One shaft carries each rotor of a toy quadcopter, 240,000 a year, turning at 5,000 rpm with 2.8 N of lift and up to 0.08 N m, and taking 20 N sideways at the spinner's tip, 46.4 mm up, in a tumble. Heights are from the top of the upper bearing: two bearings of 3 mm bore and 4 mm width have their tops at 0 and -17.6 mm, with a DIN 6799 clip for a 2.3 mm groove, 0.6 mm thick, under the lower one; a plastic gear of 3.07 mm bore is pressed on between 0.6 and 13.4 mm, and a propeller of the same bore slides on above it to 29.4 mm. A 1.5 mm cross pin drives the propeller's collar at 31.8 mm, and the spinner has an M3 thread, 7 mm deep, from 34.4 mm.

Bending in a tumble decides the steel. At the upper bearing, 20 × 46.4 = 930 N mm on a 3 mm shaft gives 350 MPa. At the cross hole the moment is only 290 N mm, but two slivers of metal remain, and the worst direction gives about 430 MPa. Stainless steel 420, hardened, bears over 1,000 MPa and resists rust.

A collar 4.4 mm across and 0.6 mm thick rests on the upper bearing and carries the gear. Turning it from bar would waste half the metal, so it is upset from wire.

Above it the shaft is knurled to 3.25 mm for 9.8 mm, which grips the gear. Everything above stays at 3 mm, so gear and propeller slide over it. The knurl and the M3 thread are rolled, the thread on an end first turned to about 2.63 mm so that its crests rise to 3 mm and no further, and the 1.6 mm hole is drilled before hardening.

The clip's groove is 0.8 mm wide, which leaves 0.2 mm of end play. It is ground with the journal, after hardening.

The model, in FreeCAD:

```python
"""Rotor shaft. The top of the upper bearing, from which the brief measures, is at z = 7.6; up is +z."""

import FreeCAD as App
import Part
from FreeCAD import Vector

PIN_Z = 39.4
PIN_HOLE_D = 1.6
GEAR_Z = (8.2, 12.2)
TOWER_Z = (-14, 7.6)
SHAFT_D, SHAFT_Z, SHAFT_COLLAR_D, SHAFT_CHAMFER = 3, (-16.2, 48), 4.4, 0.3
CLIP_GROOVE_D = 2.3
CLIP_T = 0.6
END_PLAY = 0.2
KNURL_D, KNURL_Z = 3.25, (GEAR_Z[0], 18)  # straight knurl DIN 82 RAA 0.5, over its crests, which alone bite: the gear slides over the rest of the shaft
CLIP_Z = TOWER_Z[0] - CLIP_T
CLIP_GROOVE = (CLIP_Z - END_PLAY, CLIP_Z + CLIP_T)

low, high = SHAFT_Z
shaft = Part.makeCylinder(SHAFT_D / 2, high - low, Vector(0, 0, low))
shaft = shaft.makeChamfer(SHAFT_CHAMFER, [e for e in shaft.Edges if isinstance(e.Curve, Part.Circle)])

collar = Part.makeCylinder(SHAFT_COLLAR_D / 2, GEAR_Z[0] - TOWER_Z[1], Vector(0, 0, TOWER_Z[1]))
knurl = Part.makeCylinder(KNURL_D / 2, KNURL_Z[1] - KNURL_Z[0], Vector(0, 0, KNURL_Z[0]))
shaft = shaft.fuse([collar, knurl]).removeSplitter()

groove_base = Vector(0, 0, CLIP_GROOVE[0])
groove_width = CLIP_GROOVE[1] - CLIP_GROOVE[0]
groove = Part.makeCylinder(SHAFT_D, groove_width, groove_base).cut(
    Part.makeCylinder(CLIP_GROOVE_D / 2, groove_width, groove_base)
)
shaft = shaft.cut(groove)

pin_hole = Part.makeCylinder(PIN_HOLE_D / 2, 2 * SHAFT_D, Vector(-SHAFT_D, 0, PIN_Z), Vector(1, 0, 0))
shaft = shaft.cut(pin_hole)

result = shaft
Part.show(result)
```
